A trolling motor's deck mount shows battery charge and has two push buttons. This part frames them on top of the mount's plastic cover.

Datum: centre of the panel on the cover's flat face; x forward, y left, z outward.
- The cover's flat is 74 x 96 mm. Its opening runs from x = -14.2 to 18.2 and y = ±40.
- A circuit board 26 x 77 x 1.6 mm hangs below, its top at z = -6. It has holes for 2.2 x 6.5 mm screws at (-4, ±18).
- Buttons: 12 mm across, at (-2.5, ±33), crowns at z = 2, stroke 0.3 mm.
- Round lamps: 4.8 mm, at (10.5, 32) and (10.5, 22.5), tops at z = 1.8.
- Bar lamps: 3.4 x 6.4 mm, long side along y, at x = 10.5 and y = -3, -12.5, -22 and -31.5, tops at z = 1.8.
- A 0.25 mm adhesive film seals the outer face.
- Sun and spray; 30,000 a year.

The film needs a flat face level with the buttons, so the panel is a 2 mm plate: the crowns finish flush and the lamps end 0.2 mm below. It is moulded in ASA, which stands sunlight, and is glued round the cover's opening.

The plate is 65 x 90 mm. The button holes are 12.6 mm, the round lamp holes 5 mm and the bar windows 4 x 7 mm. That leaves 2.5 mm of plastic between the windows.

Two posts 6 mm long hold the board at its height. Each has a 1.8 mm pilot hole that stops 1.5 mm short of the outer face, so no screw hole opens under the film.

The front edge has a round bite of 38 mm radius. At its middle only about 1.3 mm of glued land remains in front of the opening. This is the joint's weakest place and needs care with the adhesive.

The model, in FreeCAD:

```python
"""Indicator panel."""

import math
import FreeCAD as App
import Part
from FreeCAD import Vector

PIN_DRAFT = 0.6
PANEL_BUTTONS, PANEL_LAMPS = [(-2.5, 33), (-2.5, -33)], [(10.5, 32), (10.5, 22.5)]
METER_LAMPS, PANEL_SCREWS, PANEL_GAP = [(10.5, -3 - 9.5 * k) for k in range(4)], [(-4, 18), (-4, -18)], 6
PANEL_T = 2


def posts(d, z0, z1, places, draft):
    """Round posts, d across at z0, narrowing toward z1."""
    h = abs(z1 - z0)
    r = d / 2 - h * math.tan(math.radians(draft))
    return [Part.makeCone(d / 2, r, h, Vector(x, y, z0), Vector(0, 0, z1 - z0)) for x, y in places]


def tapered_slab(length, width, radius, height, taper):
    """Slab with rounded corners, its sides leaning in by taper degrees."""
    inset = height * math.tan(math.radians(taper))
    x, y = length / 2, width / 2
    cx, cy = x - radius, y - radius

    # Two crossing bars carry the flat sides
    along_y = Part.makePolygon([
        Vector(-x, -cy, 0), Vector(x, -cy, 0),
        Vector(x - inset, -cy, height), Vector(-x + inset, -cy, height), Vector(-x, -cy, 0),
    ])
    along_x = Part.makePolygon([
        Vector(-cx, -y, 0), Vector(-cx, y, 0),
        Vector(-cx, y - inset, height), Vector(-cx, -y + inset, height), Vector(-cx, -y, 0),
    ])
    bar_y = Part.Face(along_y).extrude(Vector(0, 2 * cy, 0))
    bar_x = Part.Face(along_x).extrude(Vector(2 * cx, 0, 0))

    # Quarter cones round the corners
    corners = []
    for px, py, turn in [(cx, cy, 0), (-cx, cy, 90), (-cx, -cy, 180), (cx, -cy, 270)]:
        corner = Part.makeCone(radius, radius - inset, height, Vector(0, 0, 0), Vector(0, 0, 1), 90)
        corner.Placement = App.Placement(Vector(px, py, 0), App.Rotation(Vector(0, 0, 1), turn))
        corners.append(corner)
    return bar_y.multiFuse([bar_x] + corners).removeSplitter()


slab = tapered_slab(65, 90, 3, PANEL_T, 1)
slab = slab.cut(Part.makeCylinder(76 / 2, PANEL_T, Vector(57.5, 0, 0)))

buttons = [Part.makeCylinder(12.6 / 2, PANEL_T, Vector(x, y, 0)) for x, y in PANEL_BUTTONS]
lamps = [Part.makeCylinder(5 / 2, PANEL_T, Vector(x, y, 0)) for x, y in PANEL_LAMPS]
meter_lamps = []
for x, y in METER_LAMPS:
    window = Part.makeBox(4, 7, PANEL_T, Vector(x - 4 / 2, y - 7 / 2, 0))
    upright = [e for e in window.Edges if abs(e.tangentAt(e.FirstParameter).z) > 0.9]
    meter_lamps.append(window.makeFillet(1, upright))

result = slab.multiFuse(posts(5.2, 0, -PANEL_GAP, PANEL_SCREWS, 1))
for tool in buttons + lamps + posts(1.8, -PANEL_GAP, 0.5, PANEL_SCREWS, PIN_DRAFT) + meter_lamps:
    result = result.cut(tool)
result = result.removeSplitter()
Part.show(result)
```
